Long stainless covers meet end to end over a machine's guides, with a 1 mm gap between them. Spray with garnet in it must not get through.

The covers are 3 mm sheet, folded to an upside-down U that is 320 mm wide inside. One leg reaches 37 mm below the underside of the top, the other 201 mm. Inside corners have a 3 mm radius. On the long leg, a rubber lip already covers the gap from outside, from 173 mm below that underside downward. Inside, the bars under the covers' tops and the strips that back the lip end 35 mm from the gap's middle, on either side.

Close the rest of the gap from inside. One cover must still lift off without its neighbour. We use 48 a year.

A strip folded to the covers' inside shape closes the gap along almost its whole path. It is 304, like the covers, so that it doesn't rust against them or need paint. It is laser-cut and bent.

At 1.5 mm the sheet bends to an outside radius of 3 mm, which nests in the covers' inside corners. Thicker sheet, bent in the same way, would stand off there. The strap is 60 mm wide, about 30 mm under each cover. It is welded to one and bedded in sealant against the next, so that the next still lifts off. The cover that carries the strap is caught under the next by it, and lifts straight up only once the next is off.

The short leg matches the cover's 37 mm. The long leg is 171 mm and stops just short of the rubber lip's top edge. Sealant has to close the last 2 to 3 mm.

The part in CadQuery (millimetres):

```python
"""Seam strap. x counts from the gap's middle, y from the machine's middle plane and z from the floor:
the underside of the covers' top is at z = HOOD_ARM_TOP, and the long leg is at the greater y."""

import cadquery as cq

T1_5 = 1.52
T3 = 3.04
T16 = 15.88
T19 = 19.05
BEAM_BOTTOM = 440
BEAM_IN_U = 1928
BEAM_OUT_U = 2254
CORE = (100, 300, 8, 16)
CORE_Z = BEAM_BOTTOM + T16 + CORE[1] / 2
HOOD_ARM = (T19, 60)
HOOD_ARM_TOP = CORE_Z + CORE[1] / 2 + HOOD_ARM[1]
BEAM_TOP = HOOD_ARM_TOP + T3
SLOT_Z = (535, 615)
HOOD_PATH = [(BEAM_OUT_U, SLOT_Z[1]), (BEAM_OUT_U, BEAM_TOP), (BEAM_IN_U, BEAM_TOP), (BEAM_IN_U, BEAM_TOP - 40)]
SEAM_STRAP = 60  # under each seam of the hoods: welded to one, and bedded in sealant against the next
STRAP_PATH = [(BEAM_OUT_U - T3, 645), (BEAM_OUT_U - T3, HOOD_ARM_TOP), (BEAM_IN_U + T3, HOOD_ARM_TOP), (BEAM_IN_U + T3, HOOD_PATH[-1][1])]

long_y, long_end = STRAP_PATH[0]
short_y, short_end = STRAP_PATH[-1]
bend = 2 * T1_5  # outside radius: each bend's inside radius is one thickness

# the metal lies left of the path
result = (
    cq.Workplane("YZ")
    .moveTo(long_y, long_end)
    .lineTo(long_y, HOOD_ARM_TOP - bend)
    .tangentArcPoint((-bend, bend))
    .lineTo(short_y + bend, HOOD_ARM_TOP)
    .tangentArcPoint((-bend, -bend))
    .lineTo(short_y, short_end)
    .lineTo(short_y + T1_5, short_end)
    .lineTo(short_y + T1_5, HOOD_ARM_TOP - bend)
    .tangentArcPoint((T1_5, T1_5))
    .lineTo(long_y - bend, HOOD_ARM_TOP - T1_5)
    .tangentArcPoint((T1_5, -T1_5))
    .lineTo(long_y - T1_5, long_end)
    .close()
    .extrude(SEAM_STRAP / 2, both=True)
)
```
